A therapy glove has to be held down at the knuckles by a strap that passes from the back of the hand, between index and middle finger, into the palm.

On the back it runs between two air bellows with a gap of about 5 mm, so it must stand nearly on edge there, 68 degrees from flat. It carries a hook patch, 9 x 22 mm and 1 mm thick, at each end.

Take the centre of the upper patch as the datum. The skin of the web lies about 50 mm forward and 24 mm down the sloping plane. The lower patch is 35 mm behind the datum, lying flat on the glove's wrist flap in the palm, to which it is sewn, and where the strap's mid-plane is 43.5 mm lower. It is pulled by hand at each fitting and rubs the web of the fingers. Make 30,000 a year.

A straight strap would have to twist in the web, where it would bunch against the skin. I cut this one as a C from flat knit-faced neoprene fabric, so that a single bend lays its lower arm on the palm.

From 68 degrees on edge, that bend is 112 degrees, at a radius of 4 mm in the middle of the cloth. Both arms are 17 mm wide, which leaves 4 mm of cloth on each side of a hook patch. Through the web the strap narrows to about 10 mm, measured square to its edges, so that it does not crowd the fingers.

With its outer corner at knee + 2 in the outline, the strap would be no more than 5.6 mm wide where it turns onto the palm, and a hard pull by hand would tear it there first. I put that corner at knee + 7, which leaves 9.2 mm of cloth, nearly as much as in the web. From there the edge slants to a point 30 mm from the end of the lower arm, and passes the ring strap, which lies beside it in the palm, with a gap of 0.6 mm. At 34 mm from the end the two would touch.

The cloth is 2 mm thick. With a hook patch it makes 3 mm, and goes through the 5 mm gap. The lower arm reaches 35 mm further back than the upper one, to bring its patch to its place. Both ends are round, so that no corner lifts or scratches. Die cutting makes the whole outline in one stroke.

The model, in CadQuery:

```python
"""Index strap. The origin is the rear upper corner of the upper arm, before it is rounded, in the middle of the cloth.
X runs forward and Y down the sloping plane; the hook patches go on the -Z side, the upper one with its centre at X 18, Y 8.5."""

import math
import cadquery as cq

WRAP_T = 2
STRAP_T = 2
HOOK_T = 1
RIM_Z = 30
PALM_R = 14
STRAP_W, STRAP_NECK, STRAP_R, STRAP_KNEE = 17, 13, 4, 1.5
STRAP_Z, LEAN = 55.5, 68
KNUCKLE, WEB, PALM, END = 78, 81, 52, -35  # how far forward it passes the knuckle, the web and the palm, and ends

# A straight strap twists in the web between two fingers: this one is cut as a C, so that one bend lays it on the wrist flap
w = STRAP_W
palm_z = RIM_Z - PALM_R - WRAP_T - HOOK_T - STRAP_T / 2
drop = w / 2 + (STRAP_Z - palm_z - STRAP_R * (1 + math.cos(math.radians(LEAN)))) / math.sin(math.radians(LEAN))
bend = 180 - LEAN
bend_length = STRAP_R * math.radians(bend)  # on the middle surface
end, r = drop + bend_length + STRAP_KNEE + w, w / 2 - 1
web, knee = 0.65 * drop, end - w

outline = [  # x, y, radius
    (0, 0, r), (KNUCKLE, 0, 20), (WEB, web, 10), (PALM, knee + 7, 5), (END + 30, end, 20), (END, end, r), (END, knee, r),  # wide at the turn, yet clear of the other strap in the palm
    (PALM - STRAP_NECK, knee, STRAP_KNEE), (WEB - STRAP_NECK, web, 4), (KNUCKLE - 4, w, 8), (0, w, r),
]

flat = (
    cq.Workplane("XY")
    .workplane(offset=-STRAP_T / 2)
    .polyline([(x, y) for x, y, _ in outline])
    .close()
    .extrude(STRAP_T)
)
for x, y, radius in outline:
    flat = flat.edges(cq.selectors.NearestToPointSelector((x, y, 0))).fillet(radius)


def zone(start, stop):
    """The part of the flat strap between two places along Y."""
    band = cq.Workplane("XY", origin=(0, start, 0)).box(500, stop - start, 10, centered=(True, False, True))
    return flat.intersect(band)


# The bend turns toward -Z about this axis
axis = (0, drop, -STRAP_R), (1, drop, -STRAP_R)

sections, count = [], 5 + round(bend / 15)
for k in range(count):
    share = k / (count - 1)
    at = drop + share * bend_length
    span = zone(at - 0.001, at + 0.001).val().BoundingBox()
    section = cq.Workplane("XZ", origin=(span.center.x, drop, 0)).rect(span.xlen, STRAP_T).val()
    sections.append(section.rotate(*axis, -share * bend))
turn = cq.Workplane(obj=cq.Solid.makeLoft(sections))

upper = zone(-1, drop)
lower = zone(drop + bend_length, end + 1).translate((0, -bend_length, 0)).rotate(*axis, -bend)

result = upper.union(turn).union(lower)
```
